- Holds a microscope's head and moves up and down with the focus slide.
- Datum: the head's vertical axis, at the plane on which its flange rests; y runs back, z up.
- Head: spigot 75.9 mm across and 22 mm long, under an 84.5 mm flange. It turns by hand and is locked by an M4 x 8 thumb screw from the right at z = -10.
- Slide: a flat-faced piece, 100 mm high (z = 0 to -100), against the plane y = 109.7. Four M3 screws come from behind at x = ±19, z = -12 and -88.
- An M4 x 16 stop bolt passes through from the front at x = -9.5, z = -46, into the slide.
- The carriage travels 50 mm past the focus block, 60 mm wide with its face at y = 110, and between the focus knobs, which start at x = ±31 and reach forward to y = 100.
- Load: 25 N, centred 11 mm in front of the axis.
- Below z = -50, nothing nearer than 85 mm behind the axis: hands work there.
- Indoor bench use; 3,000 a year.

A ring, an arm and a tall back plate in one piece avoid joints between head and slide. At 3,000 a year a die pays, so it is cast in A380 with one slide, then painted. The top, the 76 mm bore and the back are machined, because they set how squarely the head stands.

The ring is 20 mm high with about 6 mm of wall, enough thread for the thumb screw. The arm is cored from below, leaving a 3.5 mm top skin and sides of about 4 mm, so the casting has no thick lump. The back plate is 10 mm thick for the M3 threads. Between the screws, pockets 6 mm deep leave 4 mm. Below z = -50 its front face is at least 98 mm behind the axis, clear of the hands.

The load tips the plate about its lower edge: 25 N x 121 mm / 88 mm = 34 N, shared by the two upper screws. The stop bolt's head sits in a counterbore. Two further M4 holes, in front and on the arm, stay empty.

The part in CadQuery (millimetres):

```python
"""Carriage."""

import cadquery as cq

STOCK = 0.5  # on cast faces that are machined
PITCH = {3: 0.5, 4: 0.7}
BLOCK_W = 60
BLOCK_H = 100
BLOCK_Y = 110
SEAM = 0.3
STOP_X = -9.5
STOP_Z = 54
DOVE_SCREWS = [(s * 19, z) for s in (1, -1) for z in (12, BLOCK_H - 12)]
RING_D = 76
RING_OD = 88
RING_H = 20
BACK_T = 10
THUMB_Z = -10
BACK_Y = BLOCK_Y - SEAM


def drilled(at, along, d, depth, tap=None, tap_depth=0, flat=False):
    """The room that drills and taps leave."""
    mouth = tap or d
    wall = [(mouth / 2, -0.5)]
    if tap:
        wall += [(mouth / 2, tap_depth), (d / 2, tap_depth)]
    tip = 0 if flat else 0.3 * d
    room = (
        cq.Workplane("XZ")
        .polyline([(0, -0.5), *wall, (d / 2, depth), (0, depth + tip)])
        .close()
        .revolve(360, (0, 0, 0), (0, 1, 0))
    )
    return cq.Workplane(obj=room.val().moved(cq.Plane(origin=at, normal=along).location))


def tapped(at, along, m, length):
    pitch = PITCH[m]
    return drilled(at, along, round(m - pitch, 1), length + 2 * pitch, tap=m, tap_depth=length)


def carriage_casting():
    back, face = BACK_Y + STOCK, BACK_Y - BACK_T

    side = (
        cq.Workplane("YZ")
        .polyline([
            (0, 1), (0, -RING_H), (35, -RING_H), (face - 1, -30),
            (face, -BLOCK_H), (back, -BLOCK_H), (back, 1),
        ])
        .close()
        .extrude(BLOCK_W, both=True)
        .edges(cq.selectors.NearestToPointSelector((0, face - 1, -30)))
        .fillet(9)
    )
    casting = (
        cq.Workplane("XY", origin=(0, back / 2 + 11, STOCK))
        .rect(BLOCK_W, back - 18)
        .extrude(-BLOCK_H - STOCK, taper=0.6)
        .intersect(side)
    )

    # the arm is cored from below
    hollow = (
        cq.Workplane("XY", origin=(0, (face - 0.9 + 20) / 2, -40))
        .placeSketch(cq.Sketch().rect(BLOCK_W - 7.5, face - 0.9 - 20).vertices().fillet(2))
        .extrude(36.5, taper=1.6)
    )
    casting = casting.cut(hollow)

    flats = (
        cq.Workplane("XY", origin=(0, 0, STOCK))
        .rect(RING_OD, RING_OD)
        .extrude(-RING_H - STOCK, taper=1.2)
    )
    ring = (
        cq.Workplane("XY", origin=(0, 0, STOCK))
        .circle(RING_OD / 2 + 0.6)
        .extrude(-RING_H - STOCK, taper=1.2)
        .intersect(flats)
    )
    casting = casting.union(ring)

    pockets = [(s * x, z, w, 17) for s in (1, -1) for x, w in ((8.5, 13), (24.5, 4.5)) for z in (-12, -88)]
    pockets += [(0, -33, 51, 18), (0, -64.5, 51, 23), (-20.5, -47.5, 10, 5), (11, -47.5, 29, 5)]
    for x, z, w, h in pockets:
        casting = casting.cut(
            cq.Workplane("XZ", origin=(x, back + 0.5, z))
            .placeSketch(cq.Sketch().rect(w, h).vertices().fillet(2))
            .extrude(7, taper=4)
        )

    # the rims of the flat floors are rounded
    ceiling = casting.faces("|Z").filter(lambda f: abs(f.Center().z + 3.5) < 0.01).edges()
    return (
        casting.faces("|Y")
        .filter(lambda f: abs(f.Center().y - (back - 6.5)) < 0.01)
        .edges()
        .add(ceiling)
        .fillet(1)
    )


# top and back are machined, the ring is bored;
# the die cores the bore to 73.4 mm at its top, which the casting above leaves out
machined = cq.Workplane("XY").rect(2 * RING_OD, 2 * BACK_Y).extrude(-2 * BLOCK_H)
bore = cq.Workplane("XY").circle(RING_D / 2).extrude(RING_H + 2, both=True)
result = carriage_casting().intersect(machined).cut(bore)

# M4 holes: the one on the ring's right takes the thumb screw, the others stay empty
result = (
    result.cut(tapped((RING_OD / 2, 0, THUMB_Z), (-1, 0, 0), 4, 8))
    .cut(tapped((0, -RING_OD / 2, THUMB_Z), (0, 1, 0), 4, 8))
    .cut(tapped((BLOCK_W / 2, 76, THUMB_Z), (-1, 0, 0), 4, 6.5))
)

# stop and its seat
result = result.cut(
    drilled((STOP_X, BACK_Y, STOP_Z - BLOCK_H), (0, -1, 0), 4.5, BACK_T + 1)
).cut(
    drilled((STOP_X, BACK_Y - BACK_T - 1, STOP_Z - BLOCK_H), (0, 1, 0), 7.6, 4.5, flat=True)
)

for x, z in DOVE_SCREWS:
    result = result.cut(tapped((x, BACK_Y, z - BLOCK_H), (0, -1, 0), 3, 7))
```
